In a microscope objective, a column of brass lens cells sits in a brass sleeve, and this part clamps it by pressing the front cell's flange backward with 240 N, reached at about 1 N m of tightening torque. Taking the flange's front face as datum, the flange is 26.4 mm across with a 0.1 mm edge chamfer, and a 25.2 mm nose rises from it, undercut to 24.9 mm for the first 0.8 mm; the sleeve ends 0.3 mm behind the datum, carries an M28.5 x 0.5 external thread for 4.5 mm from there, and steps out to 30.3 mm at 6.3 mm behind. A cover fitted later has a 30.5 mm bore, closed 1 mm ahead of the datum with a 0.7 mm bevel in the corner; the flange may settle 0.15 mm either way, the clamp comes off and on during factory setting and then works at 5 to 40 C, and 3,000 are needed a year.

This is a threaded ring with an inward lip, in the narrow room between a sleeve and a cover. I turn it from C360 brass, so it expands with the parts it clamps, then drill, tumble and blacken it. Lip and thread are cut in one chucking, so the lip presses evenly round the flange.

The lip's 25.4 mm bore passes the nose with 0.1 mm all round and still overlaps the flange. At 0.7 mm thick, the lip stays 0.3 mm short of the cover, or 0.15 mm with the flange at its forward limit. Bending is worst across its outer corner, 0.60 mm thick: 240 x 1.6 / (91 x 0.60² / 6) = 70 MPa, where brass yields above 100.

The thread is 3.5 mm long. A 1.5 mm relief ahead of it lets the sleeve's end run up behind the lip. The outside is 30.3 mm, with a 0.7 mm front chamfer; a square corner would hit the cover's bevel.

Two 1 mm holes, 13.6 mm from the axis, take a pin spanner, as gripping the 0.9 mm wall would squeeze the thread. Each pin carries 1,000 / 27.2 = 37 N. Lacquer locks the thread after setting.

The part in FreeCAD (millimetres):

```python
"""Nose cap, front up. Height 0 is its rear end; the flange's front face, the datum, lies at height 5.
Only CAP_LIP_Z and CAP_Z count from the rear end of the whole objective."""

import FreeCAD as App
import Part
from FreeCAD import Vector

EDGE = 0.2
RELIEF_W = 1.5
RELIEF_OVER = 0.1
TUBE_D = 30.3
SPIGOT_D = 28.5
CAP_LIP_Z, CAP_LIP, CAP_BORE, CAP_THREAD_L, CAP_CHAMFER = 74, 0.7, 25.4, 3.5, 0.7
CAP_Z = CAP_LIP_Z - RELIEF_W - CAP_THREAD_L
PIN_D, PIN_R = 1, 13.6  # two holes for a pin spanner


def section(*corners):
    """The half section of a turned piece, from corners given as (diameter, height)."""
    points = [Vector(d / 2, 0, z) for d, z in corners]
    return Part.Face(Part.makePolygon(points + points[:1]))


lip = CAP_LIP_Z - CAP_Z
top = lip + CAP_LIP
cap = section(
    (SPIGOT_D, 0),
    (TUBE_D - EDGE, 0),
    (TUBE_D, EDGE / 2),
    (TUBE_D, top - CAP_CHAMFER),
    (TUBE_D - 2 * CAP_CHAMFER, top),
    (CAP_BORE, top),
    (CAP_BORE, lip),
    (SPIGOT_D + RELIEF_OVER, lip),
    (SPIGOT_D + RELIEF_OVER, CAP_THREAD_L),
    (SPIGOT_D, CAP_THREAD_L),
).revolve(Vector(0, 0, 0), Vector(0, 0, 1), 360)
pins = [Part.makeCylinder(PIN_D / 2, CAP_LIP, Vector(x, 0, lip)) for x in (PIN_R, -PIN_R)]

result = cap.cut(pins)
Part.show(result)
```
